We need the sheet that closes the back of a screen hood on a moving simulator, behind the middle screen and its 230 V plug. Heights count from the shelf under it, and widths from the middle. The lower edge stays 4 mm above the shelf, on foam tape. Side sheets join along vertical edges 328 mm to each side, up to a height of 463 mm. Above that the roof sheets slope in to corners 562 mm up, 205 mm to each side and 8 mm further toward the screen. A 320 x 170 mm hatch, centred 100 mm up, is held by four 3.5 mm tapping screws on 300 x 150 mm and must give a hand access to the plugs. An M4 earth lead ends on this sheet. The hood is lifted off for service and shaken at up to 1.7 g; 30 a year.

Because the hood is lifted by hand and rides on a moving cockpit, I use 1.5 mm 5052 aluminium. This sheet then weighs about 1.3 kg; in steel it would be 3.7 kg. The alloy folds and welds well.

The upper part leans only 8 mm over 99 mm of height. One shallow fold of about 5° makes both faces from a single blank and saves a visible seam across the hood. The side and top edges stand back slightly for the welded corner seams; the lower edge is free.

The opening is 280 x 130 mm, so the hatch laps it by 20 mm all round and its screws sit in the middle of that lap. Their holes are 2.7 mm, for the tapping screws to cut their own thread. A 4 mm hole for a pressed-in earth stud lies 190 mm to one side and 70 mm up, clear of the hatch but within reach through its opening.

CAD program (build123d, mm):

```python
"""Hood front.

The solid lies with the outside of its lower face up, at z = 0. Its origin is the end of the fold away from the earth stud,
463 above the shelf and 328 from the middle; x runs down toward the shelf, and y across toward the stud's side.
In the sizes below, heights count from the ground, and the shelf's top is at ARM_TOP.
"""

from functools import cache
from math import atan2, copysign, cos, degrees, radians, sin, tan
from build123d import *

SKIN = 1.5  # steel where it is welded to the cradle, aluminium in the shells that are screwed on
SEAM = 0.1  # each sheet stands this far back from a welded seam
STUD_D = 4
HEAD_Z = 1272
ARM_HALF = 180
ARM_PLATE = 8
ARM_END = 1240
ARM_TOP = 1355
HORN = [(ARM_END, 1410), (1163, 1410), (1122, 1372), (1122, ARM_TOP)]
SCREEN_X, SCREEN_PITCH, SCREEN_TURN = -1045, 780, 40
SCREEN_H = 446
SCREEN_Z = 1583
HOOD_D, HOOD_END, HOOD_EAVE, HOOD_CORNER = 210, 785, 1818, -257
CROWN, CROWN_SHOULDER, CROWN_PEAK, BROW = (307, 2000), 1936, (205, 1917), (270, 1874)
CHEEK_Z, CHEEK_PAD = 1550, (45, 38, 46)  # the pad's height, and its slopes across and up
HOOD_GAP = 4
HOOD_HATCH, HOOD_HATCH_Z, HOOD_HATCH_LAP = (320, 170, 3), 1455, 20  # behind each screen's plugs
X, Y, Z = Vector(1, 0, 0), Vector(0, 1, 0), Vector(0, 0, 1)


def polar(way, out, aside=0, z=0):
    """The point so far out along a compass way, and so far to the left of it."""
    c, s = cos(radians(way)), sin(radians(way))
    return Vector(out * c - aside * s, out * s + aside * c, z)


def arm(out, aft, z):
    """A point of the left arm."""
    return polar(240, out, aft, z)


def hood(along, toward, z):
    """A point along the left screen from its inner edge, and toward the driver."""
    return Vector(SCREEN_X, -SCREEN_PITCH / 2, 0) + polar(SCREEN_TURN - 90, along, toward, z)


def other(p):
    """The same point, outline or list of outlines on the right-hand side."""
    return Vector(p.X, -p.Y, p.Z) if isinstance(p, Vector) else [other(q) for q in p]


def across(half):
    """An outline that crosses the centre line, from its left half."""
    return half + other(half[::-1])


def through(a, b, c, out):
    """The plane through three points, looking out."""
    normal = (b - a).cross(c - a).normalized()
    return Plane(a, z_dir=normal * copysign(1, normal.dot(out)))


def meet(*planes, **given):
    """Where three planes meet; x=, y= or z= stands for a plane."""
    rows = [(p.z_dir, p.z_dir.dot(p.origin)) for p in planes] + [({"x": X, "y": Y, "z": Z}[k], v) for k, v in given.items()]
    (a, p), (b, q), (c, r) = rows
    return (b.cross(c) * p + c.cross(a) * q + a.cross(b) * r) / a.dot(b.cross(c))


def frame(origin, z, x):
    """A place whose z axis is given, with x as near as it can be."""
    return Plane(origin, x_dir=x - z * (x.dot(z) / z.dot(z)), z_dir=z).location


def spot(place, x=0, y=0, z=0):
    return (place * Pos(x, y, z)).position


def way(place, x=0, y=0, z=0):
    return spot(place, x, y, z) - place.position


def paired(place):
    """A place on the left and its like on the right."""
    return [place, frame(other(place.position), other(way(place, z=1)), other(way(place, x=1)))]


def sides(outline):
    return list(zip(outline, outline[1:] + outline[:1]))


def normal_of(outline):
    return sum((a.cross(b) for a, b in sides(outline)), Vector()).normalized()


def inset(outline, by):
    """An outline with each side moved in, by one distance or by one a side."""
    normal = normal_of(outline)
    steps = by if isinstance(by, (list, tuple)) else [by] * len(outline)
    ins = [normal.cross(b - a).normalized() for a, b in sides(outline)]
    moved = []
    for k, p in enumerate(outline):
        u, v, s, t = ins[k - 1], ins[k], steps[k - 1], steps[k]
        c = u.dot(v)
        if c < 1 - 1e-9:
            moved.append([p + (u * (s - c * t) + v * (t - c * s)) / (1 - c * c)])
        else:
            moved.append([p + u * s] + [p + v * t] * (abs(s - t) > 1e-6))
    return [p for corner in moved for p in corner]


def tray(face, sink, flares):
    """The facets of a tray: its face, and a flange from each side that sinks and flares out."""
    rim = [p + sink for p in inset(face, [-f for f in flares])]
    return [face] + [[a, b, d, c] for (a, b), (c, d) in zip(sides(face), sides(rim))]


def on_line(p, a, b):
    along = (b - a).normalized()
    return (p - a).cross(along).length < 1e-4 and 0 < (p - a).dot(along) < (b - a).length


class Panel:
    """A sheet that is cut flat and folded. facets: outlines of its show face, each folded from an earlier one.
    out: the way the first one looks. beside: facets that it meets at a seam. on: planes that its edges stand on.
    holes, drills: (centre, diameter), cut or drilled. windows: outlines. rounds: (corner, radius).
    reliefs: bends that stop short of their corners by more or less than one thickness, more to make room for the punch."""

    def __init__(self, facets, out, t=SKIN, radii=None, beside=(), on=(), holes=(), drills=(), windows=(), rounds=(), reliefs=None):
        self.t, self.holes, self.drills, self.windows, self.rounds = t, holes, drills, windows, rounds
        self.given, self.reliefs = (facets, out, radii, beside, on), reliefs or {}
        self.facets = [facets[0] if normal_of(facets[0]).dot(out) > 0 else facets[0][::-1]]
        self.hinges = []
        for facet in facets[1:]:
            self.fold(facet, radii[len(self.hinges)] if radii else t)
        self.normals = [normal_of(f) for f in self.facets]
        first = self.facets[0]
        self.plane = Plane(first[0], x_dir=first[1] - first[0], z_dir=self.normals[0])
        self.place = self.plane.location
        self.flipped = frame(other(first[0] - self.normals[0] * t), -other(self.normals[0]), other(self.plane.x_dir))

    def fold(self, facet, radius):
        """Hangs a facet on the side that it shares with an earlier one."""
        for parent, earlier in enumerate(self.facets):
            for a, b in sides(earlier):
                for turned in (facet, facet[::-1]):
                    if any((p - b).length + (q - a).length < 1e-6 for p, q in sides(turned)):
                        n, m = normal_of(earlier), normal_of(turned)
                        angle = atan2(n.cross(m).dot((b - a).normalized()), n.dot(m))
                        back = (radius + self.t * (angle > 0)) * tan(abs(angle) / 2)
                        self.hinges.append(dict(parent=parent, child=len(self.facets), a=a, b=b, angle=angle, radius=radius, back=back))
                        return self.facets.append(turned)
        raise ValueError("a facet shares no side with an earlier one")

    def setback(self, k, a, b):
        """How far the flat of facet k ends short of its side a to b: for a bend, a seam or a face that it stands on."""
        middle, n = (a + b) / 2, self.normals[k]
        inward = n.cross(b - a).normalized()
        for h in self.hinges:
            if k in (h["parent"], h["child"]) and max((p - h["a"]).cross((h["b"] - h["a"]).normalized()).length for p in (a, b)) < 1e-6:
                return h["back"]
        stops = [p.z_dir for p in self.given[4] if max(abs((q - p.origin).dot(p.z_dir)) for q in (a, b)) < 1e-4]
        for facet in [*self.facets, *self.given[3]]:
            for p, q in sides(facet):
                if on_line(middle, p, q) and (p - q).normalized().cross((a - b).normalized()).length < 1e-4:
                    stops += [m for m in [inward - normal_of(facet).cross(q - p).normalized()] if m.length > 1e-4]
        return max([max(0, self.t * n.dot(m) / inward.dot(m)) + SEAM for m in stops], default=0)

    @cache
    def flats(self):
        return [inset(f, [self.setback(k, a, b) for a, b in sides(f)]) for k, f in enumerate(self.facets)]

    def bend_line(self, h):
        """Where a bend leaves its parent's flat: the length that both flats share, less a relief at each end."""
        along, spans = (h["b"] - h["a"]).normalized(), []
        for k in (h["parent"], h["child"]):
            ends = [(p - h["a"]).dot(along) for p in self.flats()[k] if abs((p - h["a"]).cross(along).length - h["back"]) < 1e-5]
            spans.append((min(ends), max(ends)))
        relief = self.reliefs.get(h["child"] - 1, self.t) if h["radius"] < 8 * self.t else 0
        start = h["a"] + self.normals[h["parent"]].cross(along) * h["back"]
        return start + along * (max(s[0] for s in spans) + relief), start + along * (min(s[1] for s in spans) - relief)

    def facet_of(self, p):
        off = lambda k: round(abs((p - self.facets[k][0]).dot(self.normals[k])), 3)
        return min(range(len(self.facets)), key=lambda k: (off(k), min((p - q).length for q in self.facets[k])))

    def mirrored(self, start=0):
        """The other hand. start: the corner at which its first outline begins, which sets the side that it is measured from."""
        (first, *rest), out, radii, beside, on = self.given
        facets = [first[start:] + first[:start], *rest]
        right = lambda marks: [(other(p), size) for p, size in marks]
        return Panel(other(facets), other(out), self.t, radii, other(beside), [Plane(other(p.origin), z_dir=other(p.z_dir)) for p in on],
                     right(self.holes), right(self.drills), other(self.windows), right(self.rounds), self.reliefs)


def turned(outside, inside=None):
    """A round piece from its outside and its bore, each as (diameter, height) from the bottom up."""
    inside = inside or [(0, outside[0][1]), (0, outside[-1][1])]
    with BuildPart() as piece:
        with BuildSketch(Plane.XZ):
            Polygon(*[(d / 2, z) for d, z in outside + inside[::-1]], align=None)
        revolve(axis=Axis.Z)
    return piece.part


def corners(size, edge=0):
    return [(x * (size[0] / 2 - edge), y * (size[1] / 2 - edge)) for x in (-1, 1) for y in (-1, 1)]


ARM_IN = ARM_HALF - ARM_PLATE
FACING, ALONG = polar(SCREEN_TURN, 1), polar(SCREEN_TURN - 90, 1)


def oblong(centre, length, width):
    return [centre + Vector(x * length / 2, y * width / 2) for x, y in ((-1, -1), (1, -1), (1, 1), (-1, 1))]


TAPPING_HOLE_D = 2.7
FACE_LOW, HOOD_LOW, CHEEK_IN = SCREEN_Z + SCREEN_H / 2 + HOOD_GAP, ARM_TOP + HOOD_GAP, ARM_IN - HOOD_GAP
CROWN_TOP, CROWN_SIDE, HOOD_BROW = Vector(SCREEN_X, -CROWN[0], CROWN[1]), hood(0, 0, CROWN_SHOULDER), hood(BROW[0], 0, BROW[1])
EAVE_FRONT, EAVE_END, FACE_END = hood(HOOD_CORNER, -HOOD_D, HOOD_EAVE), hood(HOOD_END, -HOOD_D, HOOD_EAVE), hood(HOOD_END, 0, HOOD_EAVE)
PEAK = meet(through(CROWN_TOP, CROWN_SIDE, EAVE_FRONT, Z), y=-CROWN_PEAK[0], z=CROWN_PEAK[1])
HEM_FRONT, CHEEK_BACK, CHEEK_FACE, CHEEK_HEM = hood(HOOD_CORNER, -HOOD_D, HOOD_LOW), hood(HOOD_END, -HOOD_D, CHEEK_Z), hood(HOOD_END, 0, CHEEK_Z), hood(HOOD_END, -HOOD_D, 1290)
CROWN_FLANK = [CROWN_TOP, PEAK, EAVE_FRONT, CROWN_SIDE]
CROWN_FACETS = [across([CROWN_TOP, PEAK]), CROWN_FLANK, other(CROWN_FLANK)]
FRONT_FACETS = [across([EAVE_FRONT, HEM_FRONT]), across([PEAK, EAVE_FRONT])]
WING_FACETS = [[CROWN_SIDE, EAVE_FRONT, EAVE_END], [CROWN_SIDE, EAVE_END, HOOD_BROW], [HOOD_BROW, EAVE_END, FACE_END]]
WALL_FACET = [EAVE_FRONT, EAVE_END, CHEEK_BACK, CHEEK_HEM, hood(610, -HOOD_D, CHEEK_HEM.Z), hood(545, -HOOD_D, HOOD_LOW), HEM_FRONT]
FACE_SIDE = [hood(0, 0, FACE_LOW), CROWN_SIDE, HOOD_BROW, FACE_END, hood(HOOD_END, 0, FACE_LOW)]
FACE_FACETS = [across([hood(0, 0, FACE_LOW), CROWN_SIDE, CROWN_TOP]), FACE_SIDE, other(FACE_SIDE)]
PAD_FLARES = CHEEK_PAD[:0:-1] * 2
PAD_FACETS = tray([p + ALONG * CHEEK_PAD[0] for p in inset([EAVE_END, FACE_END, CHEEK_FACE, CHEEK_BACK], PAD_FLARES)], -ALONG * CHEEK_PAD[0], PAD_FLARES)


def cheek_facets():
    """The cover over an arm's head: a slope, with the outer wall, a ledge, a chamfer and the inner wall folded from it."""
    aft, (tip, ridge, chamfer, foot) = CHEEK_FACE.dot(arm(0, 1, 0)), [arm(r, CHEEK_IN, z) for r, z in HORN]
    rise = arm(0, aft - CHEEK_IN, CHEEK_Z - tip.Z)
    corner = meet(through(CHEEK_BACK, CHEEK_HEM, tip, -Y), Plane(CHEEK_FACE, z_dir=arm(0, 1, 0)), z=CHEEK_Z)
    return [[corner, ridge + rise, ridge, tip], [CHEEK_BACK, corner, tip, arm(ARM_END, CHEEK_IN, HEAD_Z), CHEEK_HEM],
            [CHEEK_BACK, CHEEK_FACE, ridge + rise, corner], [ridge + rise, chamfer + rise, chamfer, ridge],
            [chamfer + rise, arm(HORN[3][0], aft, HOOD_LOW), foot + Z * HOOD_GAP, chamfer]]


CHEEK_FACETS = cheek_facets()
HOOD_LEFT = WING_FACETS + [WALL_FACET] + PAD_FACETS + CHEEK_FACETS
HOOD_FACETS = CROWN_FACETS + FRONT_FACETS + FACE_FACETS + HOOD_LEFT + other(HOOD_LEFT)
HOOD_EARTH = frame(Vector(HEM_FRONT.X + SKIN, -190, ARM_TOP + 70), X, -Y)
HOOD_HATCHES = [frame(Vector(HEM_FRONT.X, 0, HOOD_HATCH_Z), -X, Y)] + paired(frame(hood(SCREEN_PITCH / 2, -HOOD_D, HOOD_HATCH_Z), -FACING, ALONG))
HOOD_HATCH_SCREWS = corners(HOOD_HATCH, HOOD_HATCH_LAP / 2)
HATCH_OPENINGS = [[spot(at, *p) for p in inset(oblong(Vector(), *HOOD_HATCH[:2]), HOOD_HATCH_LAP)] for at in HOOD_HATCHES]
HATCH_HOLES = [[(spot(at, x, y), TAPPING_HOLE_D) for x, y in HOOD_HATCH_SCREWS] for at in HOOD_HATCHES]
HOOD_FRONT = Panel(FRONT_FACETS, -X, beside=HOOD_FACETS, holes=[(HOOD_EARTH.position, STUD_D)] + HATCH_HOLES[0], windows=HATCH_OPENINGS[:1])
panel = HOOD_FRONT

own = panel.plane.to_local_coords
with BuildPart() as sheet:
    for k, flat in enumerate(panel.flats()):
        face = Plane(own(flat[0]), z_dir=own(panel.plane.origin + panel.normals[k]))
        uv = lambda p: tuple(face.to_local_coords(own(p)))[:2]
        with BuildSketch(face) as sketch:
            Polygon(*map(uv, flat), align=None)
            for corner, radius in panel.rounds:
                if panel.facet_of(corner) == k:
                    fillet(sketch.vertices().sort_by_distance(uv(corner))[0], radius)
            for window in panel.windows:
                if panel.facet_of(window[0]) == k:
                    Polygon(*map(uv, window), align=None, mode=Mode.SUBTRACT)
            for centre, d in [*panel.holes, *panel.drills]:
                if panel.facet_of(centre) == k:
                    with Locations(uv(centre)):
                        Circle(d / 2, mode=Mode.SUBTRACT)
        extrude(sketch.sketch, amount=panel.t, dir=-face.z_dir)
    for h in panel.hinges:
        (a, b), n = panel.bend_line(h), panel.normals[h["parent"]]
        centre = a - n * (h["radius"] + panel.t) if h["angle"] > 0 else a + n * h["radius"]
        edge = Face(Wire.make_polygon([own(p) for p in (a, b, b - n * panel.t, a - n * panel.t)]))
        revolve(edge, Axis(own(centre), (own(b) - own(a)) * copysign(1, h["angle"])), abs(degrees(h["angle"])))

result = sheet.part
```
